RJ45 jack body, latch down, for a panel with jacks every 15.4 mm. Datum: jack face, port centre line; port roof at Y 2.85; Z rearward.

- Plug: IEC 60603-7, opening 11.95 x 6.85 mm. Its body stops at Z 8.6, its narrower nose at 10.9. Catches 2.4 mm deep.
- Steel plate: back at Z 4.32, window Y -10.15 to 6.65.
- Bezel before the plate: Z -0.2 to 2.8, one opening for six jacks, Y -10 to 6.5.
- Circuit board: front at Z 16, 2 mm holes at X ±6.1, Y 2.
- Spring carrier: 9.8 x 17.6 mm, Z 13 to 15.9, centred at Y 0.1. Side hooks reach X ±5.35 at Y -1.4, catching at Z 14.5. Its comb, 8.6 mm wide, Y 0.3 to 3.4, starts at Z 11.4.
- Eight springs, 7.8 mm wide together, from Z 1.3 at Y 5.4; behind Z 6.5 some rise to Y 8.
- Terminal feet press the board at Y ±(10.8 to 17.8). Soldered tails: X ±1.9 and ±5.7, Y ±14.3.

Loads: 150 N forward on a terminal, 50 N cord pull. No side slides. 960,000 a year.

Both loads act forward, so the housing's main job is to reach steel. The nose is 15.1 x 16.3 mm and passes the window. Behind it, lugs 1 mm high above and below overlap the plate by 0.75 mm and take the cord's pull.

For the punch-down, two ribs at X ±3.8 run to Y ±15.5, between the soldered tails, and stand on the plate. They are 1.2 mm thick at the plate and 1.0 mm at the board. Each terminal stands 1.9 mm from its nearest rib, which may take nearly the whole blow: 150 / (1.0 x 4.6) = 33 MPa. PBT-GF30 V0 bears that and stands soldering heat.

It is moulded with two cores that meet. The front core forms the port and the ledges for the carrier's hooks; the rear core forms the catches and the springs' room. So no slide is needed. A hump up to Y 10 houses the raised springs.

Two stops in the port's lower corners halt the plug at 8.6 mm and let its nose pass between them. Pegs of 1.8 mm locate the housing on the board.

CAD program (FreeCAD, mm):

```python
"""Jack housing."""

from math import radians, tan

import FreeCAD as App
import Part
from FreeCAD import Vector

PLATE_T = 1.52
PORT_PITCH = 15.4
DRAFT = 0.5
PLAY = 0.1
BEZEL_T = 3
JACK_W, JACK_H, JACK_Y, JACK_L, JACK_SET_BACK = PORT_PITCH - 0.3, 16.3, -1.75, 16, 0.2
PORT_W, PORT_H, PORT_ROOF, MOUTH_CHAMFER = 11.95, 6.85, 2.85, 0.25
PORT_FLOOR = PORT_ROOF - PORT_H
LATCH_SLOTS = [(6.3, 2), (4.06, 4.2)]  # width, depth under the floor
CATCH, PLUG_STOP, STOP_H, PORT_DEPTH = 2.4, 8.6, 1.3, 10.9  # depths inside the port; STOP_H is the stops' height above its floor
ARCH_W, ARCH_H, LINTEL = 8.4, 0.75, 1.1
JACK_Z = JACK_SET_BACK - BEZEL_T
NOSE_L, LUG = PLATE_T - JACK_Z, 1  # the lugs bear on the plate's back
RIB_T, RIB_SPAN, RIB_PITCH = 1.2, 31, 7.6  # ribs under both rows of terminals, between their soldered tails, take the blow to the plate
HUMP_W, HUMP_TOP, HUMP_ROOF, HUMP_FRONT = 12, 10, 8.5, 5.8  # houses the jogged springs
HOLLOW_W, HOLLOW_FLOOR, LEDGE_T = 12.6, -8.7, 1.1
CHANNEL_W, CHAMBER_W, CHAMBER_ROOF, BREAK_IN = 6.8, 8.8, 5.75, 0.3
PEG_D, PEG_L, PEG_X, PEG_Y = 1.8, 1.5, 6.1, 2
SPRING_T = 0.46
SPRING_Y = 5.2
SPRING_R = 2 * SPRING_T
BOW_R = SPRING_R + SPRING_T / 2
LEG_DROP = 1.55
KNEE_Y = SPRING_Y - 2 * BOW_R
CROWN_Y = KNEE_Y - LEG_DROP
PRELOAD = 0.2  # CROWN_Y is that of a free spring; the comb's floor holds the tips up by this
COMB_Y = CROWN_Y - SPRING_T / 2 + PRELOAD
COMB_H = 2.1
COMB_FLOOR = 1
INSERT_W = 9.8
INSERT_H = 17.6
INSERT_Y = 0.1
INSERT_Z = 13
LATCH_SLIT = 0.7
LATCH_W = 2
LATCH_Y = -1.4
LATCH_Z = 1.5


def lean(length):
    return length * tan(radians(DRAFT))


def block(width, bottom, top, front, rear, x=0):
    return Part.makeBox(width, top - bottom, rear - front, Vector(x - width / 2, bottom, front))


def drafted(width, bottom, top, start, end, x=0):
    # Full size at z = start, narrower on all four sides at z = end
    length = abs(end - start)
    w, h, inset = width / 2, (top - bottom) / 2, lean(length)
    wedge = Part.makeWedge(-w, 0, -h, inset - h, inset - w, w, length, h, h - inset, w - inset)
    turn = 90 if end > start else -90
    wedge = wedge.rotated(Vector(0, 0, 0), Vector(1, 0, 0), turn)
    return wedge.translated(Vector(x, (bottom + top) / 2, start))


def plug_room():
    flare = lean(PORT_DEPTH)
    room = drafted(PORT_W + flare, PORT_FLOOR - flare / 2, PORT_ROOF + flare / 2, 0, PORT_DEPTH)
    stop_w = (JACK_W - CHANNEL_W) / 2 - PLAY
    for side in (-1, 1):  # two stops; the plug's nose passes between them
        stop = block(stop_w, PORT_FLOOR - STOP_H, PORT_FLOOR + STOP_H,
                     PLUG_STOP, PLUG_STOP + PORT_DEPTH, side * (JACK_W - stop_w) / 2)
        room = room.cut(stop)
    slots = [block(width, PORT_FLOOR - depth, PORT_FLOOR, 0, CATCH) for width, depth in LATCH_SLOTS]
    arch = block(ARCH_W, PORT_ROOF, PORT_ROOF + ARCH_H, 0, LINTEL)
    window_h = LATCH_W + 4 * PLAY
    windows = [  # windows for the insert's hooks
        block(LATCH_SLIT, LATCH_Y - window_h / 2, LATCH_Y + window_h / 2,
              PORT_DEPTH, INSERT_Z + LATCH_Z + PLAY, side * (INSERT_W + LATCH_SLIT) / 2)
        for side in (-1, 1)
    ]
    return room.multiFuse(slots + [arch] + windows).removeSplitter()


def jack_hollow():
    # All that opens to the jack's rear
    rooms = [(HOLLOW_W, HOLLOW_FLOOR, PORT_FLOOR - LEDGE_T, CATCH),  # behind the catches
             (CHANNEL_W, HOLLOW_FLOOR + LEDGE_T, PORT_FLOOR + BREAK_IN, CATCH),  # for the plug's latch
             (CHAMBER_W, PORT_ROOF - BREAK_IN, CHAMBER_ROOF, LINTEL),  # for the springs
             (CHAMBER_W + PLAY, PORT_ROOF + BREAK_IN, HUMP_ROOF, HUMP_FRONT)]  # and their jogs
    # the springs hold the insert up against its pocket's roof
    pocket_y, pocket_h = INSERT_Y - PLAY, INSERT_H + 2 * PLAY
    hollow = block(INSERT_W + 2 * PLAY, pocket_y - pocket_h / 2, pocket_y + pocket_h / 2, INSERT_Z, JACK_L)
    for width, bottom, top, front in rooms:
        hollow = hollow.fuse(drafted(width, bottom, top, JACK_L, front))
    comb_room = block(  # for the insert's comb
        CHAMBER_W + PLAY, COMB_Y - COMB_FLOOR - PLAY, COMB_Y + COMB_H + PLAY, PORT_DEPTH, JACK_L
    )
    return hollow.fuse(comb_room).removeSplitter()


jack_bottom, jack_top = JACK_Y - JACK_H / 2, JACK_Y + JACK_H / 2
nose = drafted(JACK_W, jack_bottom, jack_top, NOSE_L, 0)
body = drafted(JACK_W, jack_bottom - LUG, jack_top + LUG, NOSE_L, JACK_L)
hump = drafted(HUMP_W, 0, HUMP_TOP, NOSE_L, JACK_L)
ribs = [
    drafted(RIB_T, -RIB_SPAN / 2, RIB_SPAN / 2, NOSE_L, JACK_L, x)
    for x in (-RIB_PITCH / 2, RIB_PITCH / 2)
]
jack = nose.multiFuse([body, hump] + ribs).cut(plug_room()).removeSplitter()

front = min(jack.Faces, key=lambda face: face.CenterOfMass.z)
mouth = [edge for wire in front.Wires if not wire.isSame(front.OuterWire) for edge in wire.Edges]
jack = jack.makeChamfer(MOUTH_CHAMFER, mouth)
jack = jack.cut(jack_hollow())

pegs = [Part.makeCylinder(PEG_D / 2, PEG_L, Vector(x, PEG_Y, JACK_L)) for x in (-PEG_X, PEG_X)]
jack = jack.multiFuse(pegs).removeSplitter()
peg_tips = [edge for edge in jack.Edges if edge.BoundBox.ZMin > JACK_L + PEG_L / 2]
jack = jack.makeChamfer(MOUTH_CHAMFER, peg_tips)

result = jack
Part.show(result)
```
